This shell is the front of a toy robot's hips: it passes the trunk's weight to the gearbox and covers the tops of the legs. Heights are above the floor and depths forward of its seam with the back half, in mm. The gearbox ends 12.5 forward, with a tenon there 14 wide, 6 high and 3 long, its underside at height 171.1; a child leaning on the toy's brow puts up to 130 N on it. The waist above starts at height 191 and sends down two lugs, 20 either side of centre, whose front faces are 32 forward, each with a 2.6 mm screw at height 184. The thighs swing up to 34 forward and 54 out from the centre. Screw wells of the back half reach 22 forward, 19 either side of centre at height 174. Round its screw, each lug and each well has a recess 5.6 across and 1 deep, which a boss of this part enters. A buckle mounts in front on 3 mm pegs at heights 168 and 184. Build 60,000 a year.

The tenon lies deep inside, about 29 mm behind the front skin, so the part needs a stiff arm to reach it. I use a boxed pocket that grows from the front wall and thickens toward it. At its root the stress is about 130 × 28 / 223 = 16 MPa, which is low for ABS. The 1.8 mm skin around the root has to take the same moment, so that spot needs a load test.

The shell is moulded with an open bottom for the legs and a large D-shaped opening in its deck for the gearbox and the waist's lugs. The front stands about 43 mm forward at the hem, clear of the swinging thighs, and the sides bulge to about 57 mm over the hips.

Two bosses under the deck's front edge take the waist's screws, each tied up to the deck by a rib. Two more meet the back half's wells. A raised flat in front gives the buckle a seat with two peg holes.

The model, in CadQuery:

```python
"""Pelvis front, drawn as it lies in its mould: x is across the hips, y the height over the floor, z the depth forward of the seam."""

import math
from itertools import accumulate
import cadquery as cq

WALL = 1.8
DRAFT = 1.5  # skins
RIB, RIB_DRAFT = 1.2, 0.7
CEMENT = 0.05  # bond line
PILOT_D = 2.05
BOSS_D = 5.5
BOSS_ENTRY = 1  # each boss enters its well, which locates the halves
PILOT_DEEPEST = 21
PEG_D = 3
FAR = 90  # beyond any moulding
LEG_L = 155
HIP_X = 8
ANKLE_Z = 31.5
CRANK_R = 3
CRANK_DROP = 22
SWING = math.degrees(math.atan(CRANK_R / CRANK_DROP))
HIP_Z = ANKLE_Z + LEG_L * math.cos(math.radians(SWING))
CRANK_Z = HIP_Z - CRANK_DROP
BOX_END = -20.5
BOX_TENON = (8, 14, 7)  # from y, to y, half width
PELVIS_BOTTOM, PELVIS_TOP = 165, 191
PELVIS_ROWS = [(160, 55.3, 43.5), (176, 55, 43), (186, 54.2, 42.5), (189.5, 53, 41.7), (PELVIS_TOP, 51, 39.7)]  # y, half width, depth
HIP_GUARD_ROWS = [(160, 57.6, 28), (176, 57.2, 27), (183, 56.7, 24), (188, 55.8, 17), (190.3, 54, 9)]
PELVIS_OPENING = (47.5, 33.8)
PELVIS_SCREWS = [(-19, 174, 22), (19, 174, 22)]  # x, y, end of the boss
BUCKLE_PEGS = [(0, 168), (0, 184)]
WAIST_LUG_Z = 32
WAIST_SCREWS = [(-20, 184, WAIST_LUG_Z), (20, 184, WAIST_LUG_Z)]
BUCKLE_SEAT = PELVIS_ROWS[0][2] + 0.2


def sin(degrees):
    return math.sin(math.radians(degrees))


def cos(degrees):
    return math.cos(math.radians(degrees))


def tan(degrees):
    return math.tan(math.radians(degrees))


def section(y, half, high, fullness, rise, lean, foot):
    """A D across Y, high above the parting. Fullness 2 is an ellipse, 6 nearly square; both flanks lean in."""
    poles, power = [], 2 / fullness
    lean = min(lean, 0.5 * half / high)
    for k in range(17):
        angle = k * 180 / 16
        across = 0 if k == 8 else math.copysign(1 if k in (1, 15) else abs(cos(angle)) ** power, 8 - k)
        z = foot if k in (0, 16) else high * (1 if k in (7, 9) and power < 1 else sin(angle) ** power)
        poles.append(cq.Vector(across * (half - lean * z), y + rise * z / high, z))
    # the knots of the uniform cubic B-spline over these poles
    points = [
        poles[0],
        poles[1] * (1 / 4) + poles[2] * (7 / 12) + poles[3] * (1 / 6),
        *((a + b * 4 + c) * (1 / 6) for a, b, c in zip(poles[2:], poles[3:], poles[4:15])),
        poles[13] * (1 / 6) + poles[14] * (7 / 12) + poles[15] * (1 / 4),
        poles[16],
    ]
    tangents = [(poles[1] - poles[0]) * 3, (poles[16] - poles[15]) * 3]
    arch = cq.Edge.makeSpline(points, tangents=tangents, parameters=[float(t) for t in range(15)], scale=False)
    return cq.Wire.assembleEdges([arch, cq.Edge.makeLine(poles[-1], poles[0])])


def even(rows, count):
    """Rows at even steps, on curves that pass through the given ones and never overshoot them."""
    steps = [math.hypot(b[0] - a[0], max(abs(v - u) for u, v in zip(a[1:3], b[1:3]))) for a, b in zip(rows, rows[1:])]
    rates = [[(v - u) / h for u, v in zip(a, b)] for a, b, h in zip(rows, rows[1:], steps)]
    slopes = [rates[0], *([2 * p * q / (p + q) if p * q > 0 else 0 for p, q in zip(a, b)] for a, b in zip(rates, rates[1:])), rates[-1]]
    starts, out = [0, *accumulate(steps)], []
    for i in range(count):
        s = i * starts[-1] / (count - 1)
        k = max(j for j in range(len(steps)) if starts[j] <= s)
        t, h = (s - starts[k]) / steps[k], steps[k]
        out.append([(1 + 2 * t) * (1 - t) ** 2 * a + t * (1 - t) ** 2 * h * p + t * t * (3 - 2 * t) * b + t * t * (t - 1) * h * q
                    for a, b, p, q in zip(rows[k], rows[k + 1], slopes[k], slopes[k + 1])])
    return out


def completed(rows, fullness):
    """Rows with fullness and rise; the two ends take the rise that gives them draft."""
    out = []
    for y, half, high in rows:
        along = (y - rows[0][0]) / (rows[-1][0] - rows[0][0])
        out.append([y, half, high, fullness, tan(RIB_DRAFT) * high * (1 - 2 * along)])
    return out


def shrunk(rows, inset):
    """The rows of the surface that lies inset under the given one."""
    fine, first, last, out = even(rows, 300), rows[0][0], rows[-1][0], []
    for row in fine[::4] + fine[-1:]:
        y = first + inset + (row[0] - first) * (last - first - 2 * inset) / (last - first)
        near = [(r, math.sqrt(max(inset ** 2 - (r[0] - y) ** 2, 0))) for r in fine if abs(r[0] - y) <= inset + 1e-6]
        near = near or [(min(fine, key=lambda r: abs(r[0] - y)), inset)]
        half, high = (min(r[i] - reach for r, reach in near) for i in (1, 2))
        if 2 * half > 1.5 and high > 0.8:
            out.append([y, half, high, row[3], row[4] * high / row[2]])
    return out


def body(rows, fullness, inset=0, count=24, ruled=False):
    """A half body along Y, from just under the parting upward; with inset, the surface so far under its skin."""
    rows = completed(rows, fullness)
    if not ruled:
        rows = even(shrunk(rows, inset) if inset else rows, count)
    wires = []
    for k, row in enumerate(rows):
        a, b = rows[max(k - 1, 0)], rows[min(k + 1, len(rows) - 1)]
        flare = (b[1] - a[1]) / (b[0] - a[0])
        lean = tan(DRAFT) + (0 if ruled else max(0, -row[4] / row[2] * flare))
        wires.append(section(*row, lean, -0.6 - inset))
    return cq.Workplane(obj=cq.Solid.makeLoft(wires, ruled))


def prism(x0, x1, y0, y1, z0, z1, draft):
    """The oblong at z0, drawn to z1 and narrowing on the way by the draft."""
    solid = cq.Workplane("XY").rect(x1 - x0, y1 - y0).extrude(abs(z1 - z0), taper=draft)
    if z1 < z0:
        solid = solid.mirror("XY")
    return solid.translate(((x0 + x1) / 2, (y0 + y1) / 2, z0))


def rib(x0, x1, y0, y1, z0):
    """A rib of that size at its free end z0, thickening toward its root."""
    grow = (FAR - z0) * tan(RIB_DRAFT)
    return prism(x0 - grow, x1 + grow, y0 - grow, y1 + grow, FAR, z0, RIB_DRAFT)


def turned(profile, x, y):
    """A round body about Z from corners (radius, z)."""
    return cq.Workplane("XZ").polyline(profile).close().revolve(360, (0, 0, 0), (0, 1, 0)).translate((x, y, 0))


def boss(x, y, z):
    high = FAR - z
    return cq.Workplane(obj=cq.Solid.makeCone(BOSS_D / 2, BOSS_D / 2 + high * tan(RIB_DRAFT), high, cq.Vector(x, y, z), cq.Vector(0, 0, 1)))


def boss_end(x, y, z):
    r = BOSS_D / 2
    return turned([(0, z - BOSS_ENTRY), (r - 0.4, z - BOSS_ENTRY), (r - 0.1, z + 0.3 - BOSS_ENTRY), (r - 0.1, z + 0.5), (0, z + 0.5)], x, y)


def pilot(x, y, z, room):
    """A hole for a tapping screw, with a lead-in, cored down to the roof of the room."""
    r, mouth = PILOT_D / 2, z - BOSS_ENTRY
    line = cq.Edge.makeLine(cq.Vector(x, y, 0), cq.Vector(x, y, FAR))
    roof = max(v.Z for v in line.intersect(room.val()).Vertices())
    deep = min(roof - mouth - 0.2, PILOT_DEEPEST)
    return turned([(0, mouth - 0.1), (r + 0.4, mouth - 0.1), (r, mouth + 0.4), (r - deep * tan(0.55), mouth + deep), (0, mouth + deep)], x, y)


def pelvis_body(inset=0):
    return body(PELVIS_ROWS, 5, inset, 20).union(body(HIP_GUARD_ROWS, 7, inset, 16))


def pelvis_opening():
    """A D-shaped way through the deck."""
    return body([(PELVIS_TOP - 3.5, *PELVIS_OPENING), (PELVIS_TOP + 3, *PELVIS_OPENING)], 3.6, ruled=True)


room, (y0, y1, half) = pelvis_body(WALL), BOX_TENON
y0, y1 = CRANK_Z + y0 - 0.05, CRANK_Z + y1 + 0.05
face = abs(HIP_X + BOX_END) + 0.1
pocket = rib(-half - 1.4, half + 1.4, y0 - 1.3, y1 + 1.3, face).cut(prism(-half - 0.1, half + 0.1, y0, y1, face, FAR, RIB_DRAFT))
screws = WAIST_SCREWS + PELVIS_SCREWS

cavity = room.cut(pocket)
for screw in screws:
    cavity = cavity.cut(boss(*screw))
for x, y, _ in WAIST_SCREWS:
    cavity = cavity.cut(rib(x - RIB / 2, x + RIB / 2, y + 2, PELVIS_TOP, PELVIS_OPENING[1] + 0.5))

pelvis = (
    pelvis_body()
    .union(prism(-9.5, 9.5, PELVIS_BOTTOM - 2, 187.5, BUCKLE_SEAT - 2.5, BUCKLE_SEAT, 3))
    .cut(cavity)
    .intersect(prism(-FAR, FAR, PELVIS_BOTTOM, 200, 0, FAR, RIB_DRAFT))
    .cut(pelvis_opening())
    .cut(cq.Workplane("XY", origin=(0, 0, BUCKLE_SEAT - 3.5)).pushPoints(BUCKLE_PEGS).circle(PEG_D / 2 + CEMENT).extrude(10))
)
for screw in screws:
    pelvis = pelvis.union(boss_end(*screw))
for screw in screws:
    pelvis = pelvis.cut(pilot(*screw, room))

result = pelvis
```
